- Hub of a two-blade folding propeller, for the rotors that turn clockwise. The owner fits it by pressing and twisting 40°.
- z 0 is the underside of the roof of the rotor's seat; the roof is 1.4 mm thick.
- The roof has three windows, 22° wide, from radius 5.15 to 8.8 mm. Each leads into a track from 5.15 to 6.85 mm. Under the roof, a ridge 0.4 mm deep lies between each window and the place where the lug comes to rest: the hub is pressed down to pass it, and the spring then keeps it from turning back. The seat's floor is at z -3.1.
- The anticlockwise seat must refuse this hub. Its windows are 32° wide but reach only to 8.1 mm.
- A 3 mm shaft ends at z 7.0. A spring, 7 mm outside, of 0.6 mm wire, pushes the hub up with about 7 N and should stay on it.
- Blades: roots 9 mm across and 2.8 thick, on 3 mm steel posts 9.3 mm either side of the shaft. The posts have 5 mm heads below, and a top plate shares the load.
- Each blade pulls 205 N. Drive torque 0.16 N m, lift 9 N.
- 120,000 a year.

Three hooks at 120° pass the windows and turn under the roof. Their lugs are 18° wide and reach 8.6 mm: they fit this seat's 8.8 mm, but the other seat stops at 8.1 mm and keeps them out.

The blades set the body. It is a bar 9 mm wide and 1.8 thick, widened to a 13.4 mm disc over the hooks. Each post is pressed into a 2.97 mm hole, with its head sunk 0.4 mm. The remaining 1.4 mm carries half a blade's pull: 103 / (3 x 1.4) = 25 MPa, which PA6-GF30 can bear.

A 6.2 mm column, 2.9 mm high, spaces the top plate so that the blade roots swing with 0.12 mm of play. A 5.9 mm spigot underneath is slightly larger than the spring's inside, so the spring stays on when the propeller comes off.

It is injection moulded; the gaps above two lugs, under the bar, need slides.

The model, in FreeCAD:

```python
"""CW hub. Heights are counted from the motor's seat: the brief's z 0, the underside of the roof, is z 22.6 here (BAYONET_ROOF)."""

import FreeCAD as App
import Part
from FreeCAD import Vector

BELL_TOP = 19.5
SHAFT_D = 3.0
HUB_Z = (24.8, 26.6)
HUB_W = 9.0
ROOT_H = 2.8
PIVOT = 9.3
POST_D = 3.0


def post(x, y, z0, z1, d):
    return Part.makeCylinder(d / 2, z1 - z0, Vector(x, y, z0))


def turned(profile):
    """Corners (r, z), revolved about z."""
    points = [Vector(r, 0, z) for r, z in profile]
    face = Part.Face(Part.makePolygon(points + points[:1]))
    return face.revolve(Vector(0, 0, 0), Vector(0, 0, 1), 360)


PROP_SPRING = dict(wire=0.6, outer=7.0, active_coils=2.5, free_length=9.5, fitted_length=HUB_Z[0] - BELL_TOP)
THIRDS = (0, 120, 240)
HOOK, LUG_H, BAYONET_ROOF = (5.3, 6.7), 1.4, 22.6  # radii of a hook, height of its lug
LUGS = {"CCW": (14, 7.9), "CW": (9, 8.6)}  # half angle and reach: one hand's lugs are too wide for the other's seat, the other's too long
HUB_TOP, HUB_PLATE_T, POST_HEAD = HUB_Z[1] + ROOT_H + 0.12, 1.9, (5.0, 0.5)
POST_Z = (HUB_Z[0] + 0.4, HUB_TOP + HUB_PLATE_T - POST_HEAD[1])

(r0, r1), (half, reach) = HOOK, LUGS["CW"]

# plate: a slot with a disc in its middle
w, z = HUB_W / 2, HUB_Z[0]
slot = Part.Wire([
    Part.LineSegment(Vector(-PIVOT, -w, z), Vector(PIVOT, -w, z)).toShape(),
    Part.Arc(Vector(PIVOT, -w, z), Vector(PIVOT + w, 0, z), Vector(PIVOT, w, z)).toShape(),
    Part.LineSegment(Vector(PIVOT, w, z), Vector(-PIVOT, w, z)).toShape(),
    Part.Arc(Vector(-PIVOT, w, z), Vector(-PIVOT - w, 0, z), Vector(-PIVOT, -w, z)).toShape(),
])
plate = Part.Face(slot).extrude(Vector(0, 0, HUB_Z[1] - HUB_Z[0]))
hub = plate.fuse(post(0, 0, HUB_Z[0], HUB_Z[1], 2 * r1)).removeSplitter()

# hooks: three sectors of one ring, the first toward -y
ring = turned([
    (r0 + 0.05, BAYONET_ROOF - LUG_H),
    (reach - 0.3, BAYONET_ROOF - LUG_H),
    (reach, BAYONET_ROOF - 1),
    (reach, BAYONET_ROOF),
    (r1, BAYONET_ROOF),
    (r1, HUB_Z[0]),
    (r0, HUB_Z[0]),
])
hooks = []
for third in THIRDS:
    sector = Part.makeCylinder(reach + 2, HUB_TOP - BELL_TOP, Vector(0, 0, BELL_TOP), Vector(0, 0, 1), 2 * half)
    sector.rotate(Vector(0, 0, 0), Vector(0, 0, 1), 270 - half + third)
    hooks.append(ring.common(sector))

hub = hub.multiFuse(hooks + [
    post(0, 0, HUB_Z[1], HUB_TOP, 6.2),
    post(0, 0, HUB_Z[0] - 1, HUB_Z[0], PROP_SPRING["outer"] - 2 * PROP_SPRING["wire"] + 0.1),  # the spring's last coil is stretched over this
]).removeSplitter()

# shaft bore, and the posts' holes with seats for their heads from below
hub = hub.cut(post(0, 0, BELL_TOP, HUB_TOP + 1, SHAFT_D + 0.1))
for x in (-PIVOT, PIVOT):
    hub = hub.cut(post(x, 0, HUB_Z[0] - 1, HUB_Z[1] + 1, POST_D - 0.03))
    hub = hub.cut(post(x, 0, HUB_Z[0] - 1, POST_Z[0], POST_HEAD[0] + 0.2))

result = hub
Part.show(result)
```
